- Carries a surgical arm's shoulder hinge above its base swivel. Heights are from the swivel's seam; 0° is the hinge's axis.
- Below: a shaft flange Ø71.95 reaching up to 6.1 mm, four M5 screws on Ø59 at 60°, 120°, 240° and 300°, two Ø5 dowels at 90° and 270°, cable bore Ø34. Round it lies an LED ring, Ø88.3, up to 3.6 mm, on a Ø100 light rim that ends at 0.6 mm. Its lead comes from the bore.
- Above: hinge axis at 280 mm; its Ø58 neck ends at 227 mm in a Ø49.95 × 16 spigot with six M3 threads at 222 mm. Electronics, Ø42 × 79, hang below.
- Two gas springs: Ø14 eyes, 8 mm wide, centred 43 mm either side at 30 mm; Ø18 bodies; 180 N each.
- Bending 46 N m; tilt at most 0.2 mrad under 14 N m.
- 150 a year, white, wiped down.

Tilt decides the wall, because the arm multiplies it. A Ø58 tube with a 49 mm bore has 272,500 mm⁴. Over the 189 mm above the foot, 14 N m tilts it by 14,000 × 189 / (69,000 × 272,500) = 0.14 mrad. Stress is small: 46 N m makes about 5 MPa at the Ø50 socket.

The foot spreads to Ø100 to match the light rim, and a cone leads up to the tube. From the flange up to 38 mm only the 34 mm cable bore is open. The solid metal there takes the flange's M5 threads, 11.5 mm deep, and an M5 thread for each spring's pivot. Ø18 seats cut the cone clear of the spring eyes. A milled way takes the LED lead out from the bore.

Everything but the seats, the lead's way and the holes is round, so it is turned from thick 6061 tube, then milled, drilled and painted. Six countersunk M3 screws hold the spigot.

The part in CadQuery (millimetres):

```python
"""Column."""

import cadquery as cq

COLUMN_LENGTH = 280
PIN_FIT = 0.02
LEAD = 0.4
LIGHT_WIDTH = 1.2
LED_RECESS = 3
SINK = 0.3  # countersunk heads lie this far under a round skin
PITCH = {2.5: 0.45, 3: 0.5, 4: 0.7, 5: 0.8, 6: 1.0, 8: 1.25}
CLEAR = {2.5: 2.9, 3: 3.4, 4: 4.5, 5: 5.5, 6: 6.6, 8: 9}

# the base joint
BORE = 34
DOWEL = 5
DOWEL_R = 29.5
PILOT_R = 36  # of a swivel shaft's flange, in its seat
FLANGE_SCREW = 5
FLANGE_SCREW_R = 29.5
LED_R = 44  # outside radius of the LED board
RECESS_R = LED_R + 0.2
FLANGE_SUNK = 5.5
FLANGE_ANGLES = (60, 120, 240, 300)

# the hinge on top
NECK_R = 29
NECK = 53  # from the axis to the tube's end
SPIGOT = 50  # diameter
SPIGOT_LENGTH = 16

TUBE_SCREW_DROP = 5
FOOT_R, FOOT_RIM, FOOT_CONE, LED_WAY = 50, 8, 38, 9.5
LARGE_BORE = 49
SPRING_PIVOT = 30
SPRING_SEAT = 29.5


def turn(points):
    """Revolves a profile of (radius, z) about z."""
    return cq.Workplane("XZ").polyline(points).close().revolve(360, (0, 0, 0), (0, 1, 0))


def drill(d, depth, point=False):
    """A hole's volume, from the origin up along z."""
    return turn([(0, 0), (d / 2, 0), (d / 2, depth), (0, depth + (0.3 * d if point else 0))])


def tap(m, depth):
    """A blind thread, drilled two pitches deeper."""
    core = round(m - PITCH[m], 2 if m <= 3 else 1)
    return drill(m, depth).union(drill(core, depth + 2 * PITCH[m], point=True))


def countersink(m, depth, sunk=SINK):
    mouth = 1.12 * m + sunk
    head = turn([(0, 0), (mouth, 0), (1, mouth - 1), (0, mouth - 1)])
    return drill(CLEAR[m], depth).union(head)


def cut_round(body, tool, r, angles, z):
    """Cuts the tool at places on a circle about z."""
    for angle in angles:
        body = body.cut(tool.translate((r, 0, z)).rotate((0, 0, 0), (0, 0, 1), angle))
    return body


def inward(tool):
    """Turns a tool from +z to -x, to enter a round skin."""
    return tool.rotate((0, 0, 0), (0, 1, 0), -90)


top, face = COLUMN_LENGTH - NECK, LIGHT_WIDTH / 2
seat = face + FLANGE_SUNK
recess = face + LED_RECESS

column = turn([
    (RECESS_R, face),
    (FOOT_R, face),
    (FOOT_R, FOOT_RIM),
    (NECK_R, FOOT_CONE),
    (NECK_R, top - 0.2),
    (NECK_R - 0.2, top),
    (SPIGOT / 2 + LEAD, top),
    (SPIGOT / 2, top - LEAD),
    (SPIGOT / 2, top - SPIGOT_LENGTH - 1),
    (LARGE_BORE / 2, top - SPIGOT_LENGTH - 1.5),
    (LARGE_BORE / 2, FOOT_CONE),
    (BORE / 2, FOOT_CONE),
    (BORE / 2, seat),
    (PILOT_R, seat),
    (PILOT_R, recess + LEAD),
    (PILOT_R + LEAD, recess),
    (RECESS_R, recess),
])
column = (
    column.edges("%CIRCLE")
    .filter(lambda e: abs(e.radius() - NECK_R) < 0.01 and abs(e.Center().z - FOOT_CONE) < 0.01)
    .fillet(2)
)

column = cut_round(column, tap(FLANGE_SCREW, 11.5), FLANGE_SCREW_R, FLANGE_ANGLES, seat)
column = cut_round(column, drill(DOWEL + PIN_FIT, 5.5, point=True), DOWEL_R, (90, 270), seat)

# way for the light ring's lead
led_way = (
    cq.Workplane("XY", origin=((BORE / 2 + LED_R - 5) / 2, 0, recess))
    .rect(LED_R + 5 - BORE / 2, 4.4)
    .extrude(LED_WAY - recess)
    .edges("|Z")
    .fillet(2.1)
)
column = column.cut(led_way)

column = cut_round(column, inward(drill(18, FOOT_R - SPRING_SEAT)), FOOT_R, (0, 180), SPRING_PIVOT)
column = cut_round(column, inward(tap(5, 8.4)), SPRING_SEAT, (0, 180), SPRING_PIVOT)
column = cut_round(column, inward(countersink(3, 6)), NECK_R, range(0, 360, 60), top - TUBE_SCREW_DROP)

result = column
```
